At the centre of an elastic microphone mount, a carrier holds a hand-turned nut and four arms of 4 mm rod. With its top face as datum, the nut's 30 mm shoulder bears on top, its 24.9 mm sleeve passes down through, and a clip on that sleeve has its upper face 8.2 mm down, with a 0.5 mm shim and a wave washer working at 1.2 mm, both 35 mm across, stacked above it; the arms leave radially every 90 degrees, their axes 3.5 mm down. Each arm brings a moment of up to 0.2 N m, the whole carries 0.6 kg in any attitude, and 4,000 are made a year.

Steel rods have to be fixed in it for good, so the hub is mild steel, turned and drilled, with the arms brazed in.

The wave washer needs a bearing face 8.2 − 0.5 − 1.2 = 6.5 mm below the top. The disc is 9 mm thick, so a 36 mm recess, 2.5 mm deep, gives that face and hides the washers; only 0.4 mm of the clip hangs below. The 25 mm bore leaves the sleeve 0.05 mm all round.

The outside is 45 mm. That gives room for four holes of 4.1 mm, 6 mm deep, with 0.05 mm round each rod for braze. The drill's point stops 2.8 mm short of the bore. Where hole and recess overlap, 0.95 mm of metal is left between them.

CAD program (FreeCAD, mm):

```python
"""Hub. Its underside is at z = 0; its top face, the brief's datum, is at z = 9."""

import FreeCAD as App
import Part
from FreeCAD import Vector

EDGE = 0.4
ROD_D = 4
BRAZE_GAP = 0.1
HUB_D = 45
HUB_H = 9
ARM_DROP = 3.5
ARM_ANGLES = (0, 90, 180, 270)
HUB_BORE, RECESS_D, RECESS_H, ARM_IN = 25, 36, 2.5, 6


def drilled(d, depth):
    """A blind hole below the origin, with the drill's point."""
    profile = Part.makePolygon([
        Vector(0, 0, 0),
        Vector(d / 2, 0, 0),
        Vector(d / 2, 0, -depth),
        Vector(0, 0, -depth - 0.3 * d),
        Vector(0, 0, 0),
    ])
    return Part.Face(profile).revolve(Vector(0, 0, 0), Vector(0, 0, 1), 360)


hub = Part.makeCylinder(HUB_D / 2, HUB_H)
rims = [e for e in hub.Edges if isinstance(e.Curve, Part.Circle)]
hub = hub.makeChamfer(EDGE, rims)
hub = hub.cut(Part.makeCylinder(HUB_BORE / 2, HUB_H + 2, Vector(0, 0, -1)))
hub = hub.cut(Part.makeCylinder(RECESS_D / 2, RECESS_H))

arm_hole = (
    drilled(ROD_D + BRAZE_GAP, ARM_IN)
    .rotated(Vector(0, 0, 0), Vector(0, 1, 0), 90)
    .translated(Vector(HUB_D / 2, 0, HUB_H - ARM_DROP))
)
for angle in ARM_ANGLES:
    hub = hub.cut(arm_hole.rotated(Vector(0, 0, 0), Vector(0, 0, 1), angle))

result = hub
Part.show(result)
```
